- Closes one end of a small vacuum tank on a glass lifter.
- Tank: steel pipe, 88.9 mm outside, 3 mm wall, lying level.
- Inside, the vacuum reaches -85 kPa at most; it must stay tight for years.
- Connections: two G1/4 fittings side by side, the largest with a 24 mm hexagon, and a G1/4 drain plug with an 18 mm head. Their threads are 6.5 mm long and seal on the outer face.
- Water gathers in the tank and must be let out.
- Both ends of two tanks need it, and fittings differ from end to end; unused ports are plugged.
- 600 a year.

Air pressure puts only about 460 N on this lid, so its thickness comes from the threads. Their 6.5 mm studs need full engagement and a face that stays flat after welding; 10 mm of S235 gives both.

The disc is 86 mm across, between the pipe's bore and its outside. It rests on the pipe's end and leaves a step of about 1.5 mm all round, where the weld runs.

Two ports lie 22 mm to each side of the centre, so the hexagons are well apart and a spanner fits. The third lies 31 mm below the centre, as low as its thread can go with some 4 mm left to the pipe's wall, and drains the level tank down to a pool under 5 mm deep, some 35 ml. To let that out too, the lifter, without a pane, is tipped about 5 degrees toward the open drain; only a few millilitres then stay.

All ends get the same three ports, which makes one laser-cut part for both tanks. The threads are tapped after welding, so that heat can't distort them.

The model, in build123d:

```python
"""Tank end."""

import math
from build123d import *

PORT_D = 13.16
TANK_END_D = 86
TANK_END_T = 10
TANK_PORT = 22
TANK_DRAIN = 31  # below the middle
CUT = Mode.SUBTRACT


def rod(d, z0, z1, mode=Mode.ADD):
    with Locations((0, 0, (z0 + z1) / 2)):
        Cylinder(d / 2, abs(z1 - z0), mode=mode)


def holes(d, places, z0, z1):
    with Locations(*places):
        rod(d, z0, z1, CUT)


def circle_of(r, count, first=0, at=(0, 0)):
    angles = [math.radians(first + 360 * k / count) for k in range(count)]
    return [(at[0] + r * math.cos(a), at[1] + r * math.sin(a)) for a in angles]


TANK_PORTS = circle_of(TANK_PORT, 2) + [(0, -TANK_DRAIN)]

with BuildPart() as end:
    rod(TANK_END_D, 0, TANK_END_T)
    holes(PORT_D, TANK_PORTS, 0, TANK_END_T)

result = end.part
```
